A delivery robot's upper bay is closed by a door that slides down 272 mm in front of a lower door. Design the leaf. Heights are from the floor, widths from the centre line, depths from the robot's front face.

- Flush with side panels 420 apart, whose edges stand at depth 88; front corners of 80 radius.
- The cap above has its lower edge at height 963.5, stepping down to 943.5 between depths 33 and 55.
- Fully lowered, the leaf stays 25 above a ledge at height 277.
- The lower door's face lies 16 behind the leaf's outer skin. Along its head, at heights 660 to 662 and out to ±173, a lip stands 5.5 forward of that face. To open, the lower door slides up 272 behind the shut leaf.
- Two carrying blades offer 3.2 holes at ±203.3, depth 80, heights 610, 690 and 770.
- A soft safety strip is bonded inside the top edge, 10 deep, and a 6 mm felt strip inside the foot.
- The drive pushes with up to 60 N; guests lean on the leaf.
- 2,000 a year, gloss white.

Only 16 mm separates the outer skin from the door behind, so the leaf has to be thin and still stiff. I mould it in PC-ABS, which takes knocks, with a 3 mm wall and paint it.

The wrapped corners stiffen the sides, and an aluminium sheet stiffens the flat front.

Across, from blade to blade, the 3 mm skin alone is too soft for a lean. With a modulus of 2,300 MPa, 100 N at the middle would bow it about 12 mm, even with the whole height at work and the sides clamped. Upright ribs don't help across, and cross ribs would catch on the lower door's lip anywhere but near the top and the foot, too far from the middle to hold it. So I bond a 2 mm aluminium sheet, 250 wide, inside the flat front from height 600 to 947 with 1 mm of elastic polyurethane. Even if the bond only holds it in place, the sheet is eight times as stiff as the skin. It brings the bow to about 3 mm, and leaves 4.5 mm to the lip. A harder lean presses it onto that lip; the sheet is flat and reaches above and below the lip in every position, so it rubs but doesn't catch. It stops short of both edges, clear of the safety strip and the felt. Sheet and bond add about 0.6 kg, which takes 6 N of the drive's 60.

The leaf runs from height 575 to 962. Lowered by 272, its foot stands at 303, 26 above the ledge. Its top follows the cap's step with a 1.5 mm gap, and the same gap parts it from the side panels.

Six 5.8 mm bosses meet the blades, each tied to the side wall by a 1.8 mm web, about 60% of the wall. Webs as thick as the wall would leave sink marks, which gloss paint shows. They take 2.9 mm thread-forming screws from behind. Even with the whole 60 N on one blade, each of its three screws carries about 20 N along the travel; a push off that blade's line adds some tens of newtons by twisting the leaf.

The model, in build123d, is the bare moulding, before the sheet, the safety strip and the felt are bonded in:

```python
"""Upper door. z is the height from the floor, and x is counted from the centre line. The front face lies at y = -245, so a depth is y + 245."""

from functools import cache
from math import copysign, radians, tan
from build123d import *

HALF_W, HALF_D, CORNER = 210, 245, 80
WALL = 3
DRAFT = 0.6
SLOPE = tan(radians(DRAFT))
FACE, JAMB = -HALF_D, -157
SIDES = (-1, 1)
BOSS_D = 7.5
PILOT_D = 2.8
SMALL_BOSS_D, SMALL_PILOT_D = 6, 2.3  # for 2.9 thread-forming screws
DOOR_GAP = 1.5
DOOR_TRAVEL = 272  # clears either bay, and leaves 26 between the ledge at the lower door's foot and the upper door, a finger gap to ISO 13854
UPPER_DOOR_Z0, UPPER_DOOR_Z1 = 575, 962
SHOULDER_Z, RAMP_Y0, RAMP_Y1 = 942, -212, -190
HUMP_TOP = 994
DECK_Z = 195
BELT_OFFSET = 35
DOORS = {
    "lower": dict(way=1, rail_y=-114, z=350, blade_x=186, blade_h=120, screw_x=181, flange_y=-177, motor_side=-1),
    "upper": dict(way=-1, rail_y=-30, z=690, blade_x=197.5, blade_h=180, screw_x=203.3, flange_y=-165, motor_side=1),
}
BLADE_CLIP_DROP = 22
TOP = (Align.CENTER, Align.CENTER, Align.MAX)


def level(z):
    return Plane.XY.offset(z)


def inward(y):
    """The plane at y that looks toward +y; its x runs toward -x, and its y up."""
    return Plane((0, y, 0), x_dir=(-1, 0, 0), z_dir=(0, 1, 0))


def outline(points, radius=0):
    turn = sum(a[0] * b[1] - a[1] * b[0] for a, b in zip(points, points[1:] + points[:1]))
    with BuildSketch() as sketch:
        Polygon(*(points if turn > 0 else points[::-1]), align=None)
        if radius:
            fillet(sketch.vertices(), radius)
    return sketch.sketch


def patch(u0, u1, v0, v1, radius=0):
    return outline([(u0, v0), (u1, v0), (u1, v1), (u0, v1)], radius)


def centred(width, height, radius=0, at=(0, 0)):
    return patch(at[0] - width / 2, at[0] + width / 2, at[1] - height / 2, at[1] + height / 2, radius)


def both_sides(points):
    """A symmetric outline from its right half."""
    return points + [(-u, v) for u, v in points[::-1] if u]


def prism(sketch, plane, length, draft=0):
    """The sketch drawn out along the plane's normal, narrowing by the draft."""
    with BuildPart() as part:
        extrude(sketch, amount=length, taper=draft)
    return plane.location * part.part


def across(points):
    """A side outline (y, z) drawn through the whole width."""
    return prism(outline(points), Plane.YZ.offset(-2 * HALF_W), 4 * HALF_W)


def cut(shape):
    add(shape, mode=Mode.SUBTRACT)


def keep(shape):
    add(shape, mode=Mode.INTERSECT)


def pilots(plane, points, depth, d=PILOT_D):
    """Drafted holes for thread-forming screws."""
    with Locations(*[plane.location * Pos(*p) for p in points]):
        Cone(d / 2 + (4 - depth) * SLOPE, d / 2 + 4 * SLOPE, depth, align=TOP, mode=Mode.SUBTRACT)


def bosses(plane, points, length, within, d=BOSS_D):
    """Drafted bosses that end on the plane and grow down into the wall of a moulding."""
    with BuildPart() as part:
        with Locations(*[plane.location * Pos(*p) for p in points]):
            Cone(d / 2 + length * SLOPE, d / 2, length, align=TOP)
        keep(within)
    return part.part


def front_plan(inset, open_y, half_w=HALF_W, widest_y=JAMB):
    """The plan of a cover that wraps one face and its two corners, with draft on its sides."""
    half = lambda y: half_w - inset + (y - widest_y) * SLOPE
    with BuildSketch() as sketch:
        add(outline(both_sides([(half(FACE + inset), FACE + inset), (half(open_y), open_y)])))
        fillet(sketch.vertices().group_by(Axis.Y)[0], CORNER - inset)
    return sketch.sketch


def blade_screw_zs(door):
    return [k * (DOORS[door]["blade_h"] / 2 - 10) for k in (-1, 0, 1)]


def door_bosses(door, within, depth, web_t):
    d = DOORS[door]
    spots = [(s * d["screw_x"], d["z"] + z) for s in SIDES for z in blade_screw_zs(door)]
    add(bosses(inward(d["flange_y"]), spots, 40, within, SMALL_BOSS_D - 0.2))
    for x, z in spots:  # a web ties each to the side wall
        web = centred(2 * SMALL_BOSS_D, web_t, 0, (x + copysign(SMALL_BOSS_D, x), z))
        add(prism(web, Plane.XZ.offset(0.5 - d["flange_y"]), 40, -DRAFT) & within)
    pilots(inward(d["flange_y"]), spots, depth, SMALL_PILOT_D)


def shouldered(z0, open_y):
    """The side outline of a tall cover whose top corners step down under the cap."""
    rise = (open_y - FACE) * SLOPE
    return across([(FACE - 1, z0), (open_y, z0 + rise), (open_y, SHOULDER_Z - 0.4), (RAMP_Y1, SHOULDER_Z), (RAMP_Y0, UPPER_DOOR_Z1 - 0.4),
                   (FACE - 1, UPPER_DOOR_Z1)])


@cache
def wrap_body(inset):
    return prism(front_plan(inset, JAMB + 10), level(DECK_Z), HUMP_TOP - DECK_Z)


for door_sizes in DOORS.values():
    door_sizes["belt_y"] = door_sizes["rail_y"] + BELT_OFFSET
    door_sizes["clip_z"] = door_sizes["z"] + door_sizes["blade_h"] / 2 - BLADE_CLIP_DROP
    door_sizes["rail_z"] = door_sizes["z"] + door_sizes["way"] * DOOR_TRAVEL / 2

with BuildPart() as door:
    add(wrap_body(0))
    cut(wrap_body(WALL))
    keep(shouldered(UPPER_DOOR_Z0, JAMB - DOOR_GAP))
    # The flat front has no ribs: an aluminium sheet, 250 x 347 x 2, is bonded inside it from z = 600 to 947
    door_bosses("upper", wrap_body(WALL / 2), 21, 1.8)  # webs thinner than the wall, against sink marks

result = door.part
```
